A small circuit block of about 0.3 kg plugs onto the pins at the end of a picture tube, and this piece must hold it on the glass neck so that the pins carry no weight. The neck is 29.1 mm across, give or take a few tenths. Measured forward from the block's flat metal face, which is 1.5 mm thick, the neck is free for 48 mm up to the yoke. The face has a 33 mm hole round the neck and two 3.6 mm holes, 17.6 mm to each side and 14.8 below the neck's axis, for 2.9 by 9.5 mm tapping screws from behind. The air inside may reach 60 °C, the neck gets warmer, and high voltage is near, so the piece must insulate and resist fire. Make 150,000 a year.

Glass wants an even squeeze, so this is a slit collar, 14 mm long with a wall of about 2.8 mm. Closing its 3 mm slit would take 3 / π = 0.95 mm off the diameter, more than the neck varies.

It stays tight for years on a warm neck. ABS would creep there, so I use flame-retardant polycarbonate, injection moulded.

A 2.9 by 16 mm tapping screw crosses the slit at the top, 20.5 mm from the axis. One ear has a 3.2 mm clearance hole and the other a 2.3 mm pilot with a boss round the thread, so the screw pulls the ears together. One slide in the mould forms both holes.

Two bosses at the bottom, on the side away from the slit, take the block's screws. They are 10 mm high for the 8 mm of thread that passes the sheet, and 3 mm ribs tie them to the collar. The bore opens by 0.26 mm towards the block, which lets the core out.

CAD program (FreeCAD, mm):

```python
"""Neck clamp. A slit collar; z points forward from the end that lies on the block's metal face."""

import FreeCAD as App
import Part
from FreeCAD import Vector
from math import atan2, cos, degrees, radians, sin, tan

DRAFT = 1
NECK_D = 29.1
CLAMP_L, CLAMP_T, CLAMP_LUG, SLIT = 14, 3, 23, 3
CLAMP_SCREW = (5.5, 20.5, 4)  # where its head bears
CLAMP_LUGS = [(CLAMP_LUG * sin(radians(a)), -CLAMP_LUG * cos(radians(a))) for a in (50, -50)]
SCREW_HOLE = 3.2
PILOT = 2.3


def drafted_box(x0, x1, y0, y1, height, draft):
    """Box that stands on z = 0, its four sides leaning inwards by draft degrees."""
    d = height * tan(radians(draft))
    # a wedge narrows along y, so it is stood up afterwards
    wedge = Part.makeWedge(x0, 0, -y1, -y1 + d, x0 + d, x1, height, -y0, -y0 - d, x1 - d)
    wedge.rotate(Vector(0, 0, 0), Vector(1, 0, 0), 90)
    return wedge


half, ear_y, ear_z = CLAMP_SCREW
clamp = Part.makeCone(NECK_D / 2 + CLAMP_T, NECK_D / 2 + CLAMP_T - 0.25, CLAMP_L)
ear = drafted_box(-half, half, NECK_D / 2, ear_y + 4, CLAMP_L - 2, 0.5)
# boss for the screw's thread
boss = drafted_box(-2 * half, 0, ear_y - 3, ear_y + 3, ear_z + 3, 0.5)
clamp = clamp.fuse(ear).fuse(boss)

for x, y in CLAMP_LUGS:
    rib = drafted_box(0, CLAMP_LUG, -1.5, 1.5, 8, DRAFT)
    rib.rotate(Vector(0, 0, 0), Vector(0, 0, 1), degrees(atan2(y, x)))
    lug = Part.makeCone(3.4, 3.2, 10, Vector(x, y, 0))
    pilot = Part.makeCone(PILOT / 2 + 0.05, PILOT / 2 - 0.05, 10, Vector(x, y, 0))
    clamp = clamp.fuse(rib).fuse(lug).cut(pilot)

clamp = clamp.cut(Part.makeCone(NECK_D / 2 + 0.13, NECK_D / 2, CLAMP_L))
slit = drafted_box(-SLIT / 2, SLIT / 2, 0, 2 * ear_y, CLAMP_L, -0.5)
clamp = clamp.cut(slit)

screw = Vector(0, ear_y, ear_z)
along = Vector(1, 0, 0)
clamp = clamp.cut(Part.makeCylinder(PILOT / 2, 4 * half, screw - along * (2 * half), along))
clamp = clamp.cut(Part.makeCylinder(SCREW_HOLE / 2, 6, screw, along))

result = clamp.removeSplitter()
Part.show(result)
```
